A cast connector pedestal stands on a motor's flat, milled top, and the joint has to keep coolant out. Use the connector's centre as the origin, with y running back. The pedestal's underside has a recess 1.2 mm deep, up to 21.5 mm either side of centre as far back as y = 42; beyond that it is only 6 mm either side. The metal outside the recess must touch the motor, because it carries the earth.

The opening to be sealed is 35 mm square about the origin, with a tail 20 mm wide that runs back to y = 38. The pedestal's footprint is 41.6 mm long about the origin, and its tail is 27.2 mm wide and ends at y = 47.6. One M3 screw at x = 0, y = 43, with an O-ring under its head, enters a thread that opens into the motor. The other four, at x = ±22.5 and y = ±11, enter blind holes; their 3.4 mm clearance holes in the pedestal cut 0.7 mm into the recess. Top surface temperature is about 85 C. Quantity: 20,000 a year.

Both faces are flat, so sheet rubber cut on a steel-rule die will do, and NBR stands up to coolant and oil. I take 1.5 mm sheet: in the 1.2 mm recess it is squeezed by 20 %, and the metal beside it stops the squeeze there and makes the earth contact.

Beside the bare metal the edge stays 0.7 to 0.8 mm back, so bulging rubber doesn't creep under it. The window is cut up to 0.2 mm larger than the opening. That leaves a sealing band a little over 3 mm wide all round.

The screw at the tail is the one leak path outside that band, since its thread opens into the motor. The gasket therefore runs on past the window as a tab 10.6 mm wide, with a 3.2 mm hole that closes round the screw. That stops coolant coming in between the faces. What runs down past the screw's head is stopped by the O-ring under it, so a plain screw won't do here.

The part in build123d (millimetres):

```python
"""Pedestal gasket."""

from build123d import *

POWER_AT = 102
WINDOW_TO = 139
TOWER_W = 41
TOWER_WALL = 3
TAIL_W = 26
TAIL_END = 47
TAIL_SCREW = (0, 43)
TAIL_ROOM_W, TAIL_ROOM_END = 20, WINDOW_TO + 1 - POWER_AT
FOOT_GASKET_T = 1.5
FOOT_RAIL = 21.5
TAIL_PAD = (6, 42)
CUT = Mode.SUBTRACT


def both_sides(points):
    """A whole outline from its half right of the y axis."""
    return [*points, *((-x, y, *r) for x, y, *r in reversed(points))]


def outline(points, plane=Plane.XY):
    """A sketch through points (x, y) or (x, y, corner radius)."""
    if sum(a[0] * b[1] - a[1] * b[0] for a, b in zip(points, [*points[1:], points[0]])) < 0:
        points = points[::-1]
    with BuildSketch() as sketch:
        Polygon(*(p[:2] for p in points), align=None)
        for radius in {p[2] for p in points if len(p) > 2}:
            corners = [Vector(p[:2]) for p in points if p[2:] == (radius,)]
            fillet([v for v in sketch.vertices() if any((Vector(v) - c).length < 1e-4 for c in corners)], radius)
    return plane * sketch.sketch


def pedestal_gasket_points():
    """The edge, which lies between the rails and closes round the tail's screw, and the window inside it."""
    w, end, tail, (x, y) = FOOT_RAIL - 0.8, TOWER_W / 2 + 0.3, TAIL_W / 2 + 0.6, TAIL_PAD
    edge = [(w, -end, 3), (w, end, 3), (tail, end, 1.5), (tail, y - 0.7, 2), (x - 0.7, y - 0.7, 1), (x - 0.7, TAIL_END + 0.7, 2)]
    room, lane = TOWER_W / 2 - TOWER_WALL, TAIL_ROOM_W / 2 + 0.2
    window = [(room, -room, 3), (room, room + 0.2, 2), (lane, room + 0.2, 1), (lane, TAIL_ROOM_END + 0.2, 3)]
    return both_sides(edge), both_sides(window)


edge, window = pedestal_gasket_points()
with BuildPart() as gasket:
    extrude(outline(edge), FOOT_GASKET_T)
    extrude(outline(window), FOOT_GASKET_T, mode=CUT)
    with Locations(TAIL_SCREW):
        Hole(3.2 / 2)

result = gasket.part
```
